- Glowing side panel of a toy tank's track; it should look like a row of running gears. 200,000 a year.
- Datum: middle of the panel's inner face; outward is positive.
- Two hull halves close round its edge. Their groove has 95 mm between the centres of its round ends and a bottom radius of 13.0. It is 2.0 wide at top and bottom, 2.3 at the halves' joint.
- The groove's outer lip leaves an opening with end radius 11.95; the inner lip's is 10.15.
- The track's outer face lies 8.1 outward; nothing may stand beyond it.
- One 5 mm lamp, 8.6 long with a 1 mm flange of 5.8, points outward on the centre. The front of its flange lies 3.6 inward. The panel must hold it.
- A child pushes inward with 70 N for ten seconds, anywhere.

The panel must pass light and be cheap in large numbers, so it is moulded in translucent polystyrene. It is gated on the long edge, where the groove hides the mark. The gate's stub must be trimmed to 0.1 or less, or it will hold the hull halves apart.

The plate is 1.8 thick and 120.7 x 25.7, which leaves 0.15 to the groove's bottom all round. Three large and two small gear shapes stand 2.2 and 1.8 proud. The large ones have a tip radius of 11.4 and so clear the outer lip. Each gear is cored from behind to leave 1.8 of wall behind its flat face, because solid gears would sink and look dark. The toothed rims stay solid, 4.0 and 3.6 thick, and may still sink a little. Between the teeth only 1.2 of wall joins face and plate, so the push should be tried there too. The highest hub reaches 5.4, well inside the track's face.

A tube behind the middle gear takes the lamp in a 5.2 bore, and its end meets the lamp's flange. The bore is 0.2 wider than the lamp and does not hold it by itself: the lamp would drop out backward. So its flange is glued to the tube's end before the panel goes into the hull, with a bead of low-temperature hot melt all round, on the 0.8 of the end that the flange leaves free. Hot melt has no solvent to craze polystyrene, and sets in seconds. The bore ends in a dome that follows the lamp's tip and leaves about 0.9 of wall under the hub.

Polystyrene is brittle, so the 70 N push should be tried on first mouldings.

CAD program (CadQuery, mm):

```python
"""Track window. Flat, with its inner face at z = 0."""

import math
import cadquery as cq

WALL = 1.5
RIB_DRAFT = 0.6
PLAY = 0.1
TRACK_X = 47.5
BAND_R = 14.5
WINDOW_Y, WINDOW_T = 41.2, 1.8
WINDOW_R = BAND_R - WALL - 0.15
BIG_STAR, SMALL_STAR = (14, 9.2, 11.4, 2.2), (12, 6, 7.8, 1.8)  # teeth, root radius, tip radius, height
STAR_RING, STAR_HUB = 6.7, 3.6
LED_D = 5
LED_H = 8.6
LED_SEAT = LED_D + 2 * PLAY
POD_LED_Y = 36.6


def lean(height, draft):
    return abs(height) * math.tan(math.radians(draft))


def polar(radius, degrees, centre=(0, 0)):
    return centre[0] + radius * math.cos(math.radians(degrees)), centre[1] + radius * math.sin(math.radians(degrees))


def shrunk(points, by):
    """The counterclockwise outline with every side moved inward."""
    corners = [cq.Vector(*p) for p in points]
    normals = [cq.Vector(0, 0, 1).cross(b - a).normalized() for a, b in zip(corners, corners[1:] + corners[:1])]
    moved = [p + (m + n) * (by / (1 + m.dot(n))) for p, m, n in zip(corners, normals[-1:] + normals, normals)]
    return [(p.x, p.y) for p in moved]


def pad(points, root, tip, draft):
    """The outline at its root, narrowing toward its tip."""
    return (
        cq.Workplane("XY", origin=(0, 0, root))
        .polyline(points).close()
        .workplane(offset=tip - root)
        .polyline(shrunk(points, lean(tip - root, draft))).close()
        .loft(ruled=True)
    )


def turned(x, profile):
    """A body of revolution about the vertical at x, from its closed (radius, height) profile."""
    return cq.Workplane("XZ", origin=(x, 0, 0)).polyline(profile).close().revolve(360, (0, 0, 0), (0, 1, 0))


def post(x, d, tip, root, draft=RIB_DRAFT):
    """A round post of diameter d at its tip."""
    return turned(x, [(0, tip), (d / 2, tip), (d / 2 + lean(root - tip, draft), root), (0, root)])


def cap(x, radius, base, height):
    """A spherical cap."""
    ball = (radius**2 + height**2) / (2 * height)
    half = math.atan2(radius, ball - height) / 2
    middle = (ball * math.sin(half), base + height - ball * (1 - math.cos(half)))
    return (
        cq.Workplane("XZ", origin=(x, 0, 0))
        .moveTo(0, base)
        .lineTo(radius, base)
        .threePointArc(middle, (0, base + height))
        .close()
        .revolve(360, (0, 0, 0), (0, 1, 0))
    )


def star(x, teeth, root, tip):
    pitch = 360 / teeth
    return [polar(r, (k + t) * pitch, (x, 0)) for k in range(teeth) for r, t in ((root, -0.3), (tip, -0.16), (tip, 0.16), (root, 0.3))]


big, small = (-TRACK_X, 0, TRACK_X), (-TRACK_X / 2, TRACK_X / 2)
face, reach = WINDOW_T + BIG_STAR[3], WINDOW_Y - POD_LED_Y - 1
nose = LED_H - 1 - LED_D / 2 - reach  # where the lamp's round end begins

window = cq.Workplane("XY").slot2D(2 * TRACK_X + 2 * WINDOW_R, 2 * WINDOW_R).extrude(WINDOW_T)
for size, places in ((BIG_STAR, big), (SMALL_STAR, small)):
    for x in places:
        window = window.union(pad(star(x, *size[:3]), WINDOW_T - 0.2, WINDOW_T + size[3], 4))
for x in big:
    ring = [(STAR_RING - 1.4, face - 0.2), (STAR_RING, face - 0.2), (STAR_RING - 0.3, face + 0.7), (STAR_RING - 1.1, face + 0.7)]
    window = (
        window.union(turned(x, ring))
        .union(cap(x, STAR_HUB + 0.4, face - 0.2, 1.1))
        .union(post(x, 2.4, face + 1.4, face, 10))
    )
for x in small:
    window = window.union(cap(x, 2.8, WINDOW_T + SMALL_STAR[3] - 0.2, 1.4))
for size, places in ((BIG_STAR, big), (SMALL_STAR, small)):
    for x in places:
        window = window.cut(post(x, 2 * (size[1] - 1.3), size[3], -0.5, 4))

# the lamp's socket; its end is domed, so that the hub keeps its wall. The lamp's flange is glued to its mouth
window = window.union(post(0, LED_D + 2.4, -reach, BIG_STAR[3] + 0.3))
window = window.cut(post(0, LED_SEAT, nose, -reach - 0.5)).cut(cap(0, LED_SEAT / 2, nose, LED_SEAT / 2))

result = window
```
